- Endless belt that pushes fanfold paper by its edge holes: ⌀4 mm, 12.7 mm apart.
- Runs on two wheels at 44.75 mm centres. Each has 20 grooves on a 20.21 mm pitch circle.
- Grooves are 1 mm deep, 1.5 mm wide at the mouth and 1 mm at the floor. Every fourth is 0.6 mm wider, so that a feeding point always lines up with the timing mark.
- Bearing play lets the wheels close up by 0.2 mm in total.
- Side walls are 8.6 mm apart. Nothing may reach beyond 14.2 mm from a wheel's axis.
- Paper pull is 5 N in either direction, shared by at least three holes. Pitch may grow by 0.05 mm per hole at most.
- Must leave the holes cleanly as it rounds each wheel.
- Dry, dusty office use; 100,000 a year.

The paper needs pins that yield as they leave the holes, while the drive needs a fixed pitch. No single soft material does both, so TPU of 85 Shore A is moulded over four turns of 0.4 mm polyester cord lying on the pitch line.

Twelve pins give a loop of 152.4 mm. On these wheels its free centre distance is (152.4 − 63.5) / 2 = 44.45 mm. That is 0.3 mm short of the shafts: 0.2 mm takes up the bearing play and 0.1 mm leaves light tension.

Each pin is 3.2 mm across at its base and 3.1 mm high. From about 0.2 mm above the band it tapers to a rounded nose, which helps it swing out of a 4 mm hole. The band is 0.75 mm thick, so it bends easily, and 7.8 mm wide, which leaves 0.4 mm each side. The tooth under every pin is 0.6 mm wider to match the keyed grooves.

The model, in CadQuery:

```python
"""Pin belt."""

import math
import cadquery as cq

PIN_PITCH, PIN_D, PIN_HEIGHT, PIN_NOSE = 12.7, 3.2, 3.1, 1.1
PIN_TIP_D = 1.7  # the flank tapers, so that the pin swings out of its hole as the belt rounds a wheel
BAND, BELT_WIDTH = 0.75, 7.8  # thin and soft, so that it runs flat although it is moulded as fitted, not as a ring
CORD, CORDS, CORD_PITCH = 0.4, 4, 1.8  # tension cords on the pitch line, drawn square
PINS, TEETH_PER_PIN, WHEEL_TEETH = 12, 4, 20  # five pins, 63.5 of paper, a turn
TOOTH_HEIGHT, TOOTH_ROOT, TOOTH_TIP = 0.9, 1.4, 0.9
KEY = 0.6  # the tooth under each pin is so much wider, and fits only every fourth groove of the wheels
TOOTH_PITCH = PIN_PITCH / TEETH_PER_PIN
FIRST_PIN = 3 * TOOTH_PITCH
PITCH_R = WHEEL_TEETH * TOOTH_PITCH / (2 * math.pi)
RUN = (PINS * PIN_PITCH - WHEEL_TEETH * TOOTH_PITCH) / 2
BELT_IN = PITCH_R - CORD / 2
BELT_OUT = BELT_IN + BAND
CORD_PLACES = [(0, 0, (k - (CORDS - 1) / 2) * CORD_PITCH) for k in range(CORDS)]


def on_belt(s):
    """The place s along the belt's pitch line, with Y pointing out of the loop."""
    halves, s = divmod(s, PINS * PIN_PITCH / 2)
    half = cq.Location((RUN, 0, 0), (0, 0, 1), 180) if halves % 2 else cq.Location()
    turn = -math.degrees(max(s - RUN, 0) / PITCH_R)
    return half * cq.Location((min(s, RUN), 0, 0), (0, 0, 1), turn) * cq.Location((0, PITCH_R, 0))


def band(thickness, width):
    """A closed band on the belt's inner face."""
    plane = cq.Workplane("XY", origin=(RUN / 2, 0, -width / 2))
    outer, inner = 2 * (BELT_IN + thickness), 2 * BELT_IN
    hollow = plane.slot2D(RUN + inner, inner).extrude(width)
    return plane.slot2D(RUN + outer, outer).extrude(width).cut(hollow)


def make_belt_cord():
    """One turn of the cord that is wound on the mould's core, and keeps the belt's pitch"""
    return band(CORD, CORD)


def along_belt(part, pitch):
    """Copies of a part all round the belt, the first one at the first pin."""
    places = [on_belt(FIRST_PIN + k * pitch) for k in range(round(PINS * PIN_PITCH / pitch))]
    return cq.Workplane("XY").pushPoints(places).eachpoint(lambda place: part.val().moved(place))


pin_tip, tooth_tip = BELT_OUT - PITCH_R + PIN_HEIGHT, -CORD / 2 - TOOTH_HEIGHT
pin_profile = (
    cq.Sketch()
    .polygon([(0, 0), (PIN_D / 2, 0), (PIN_D / 2, pin_tip / 3), (PIN_TIP_D / 2, pin_tip), (0, pin_tip), (0, 0)])
    .vertices(cq.selectors.NearestToPointSelector((PIN_D / 2, pin_tip / 3, 0)))
    .fillet(3)
    .reset()
    .vertices(cq.selectors.NearestToPointSelector((PIN_TIP_D / 2, pin_tip, 0)))
    .fillet(PIN_NOSE)
    .reset()
)
pin = cq.Workplane("XY").placeSketch(pin_profile).revolve(360, (0, 0, 0), (0, 1, 0))

belt = band(BAND, BELT_WIDTH)
for pitch, wider in ((TOOTH_PITCH, 0), (PIN_PITCH, KEY)):
    root, tip = (TOOTH_ROOT + wider) / 2, (TOOTH_TIP + wider) / 2
    tooth = (
        cq.Workplane("XY", origin=(0, 0, -BELT_WIDTH / 2))
        .polyline([(-tip, tooth_tip), (tip, tooth_tip), (root, 0), (-root, 0)])
        .close()
        .extrude(BELT_WIDTH)
    )
    belt = belt.union(along_belt(tooth, pitch))
belt = belt.union(along_belt(pin, PIN_PITCH))
cord = make_belt_cord()
for place in CORD_PLACES:
    belt = belt.cut(cord.translate(place))

result = belt
```
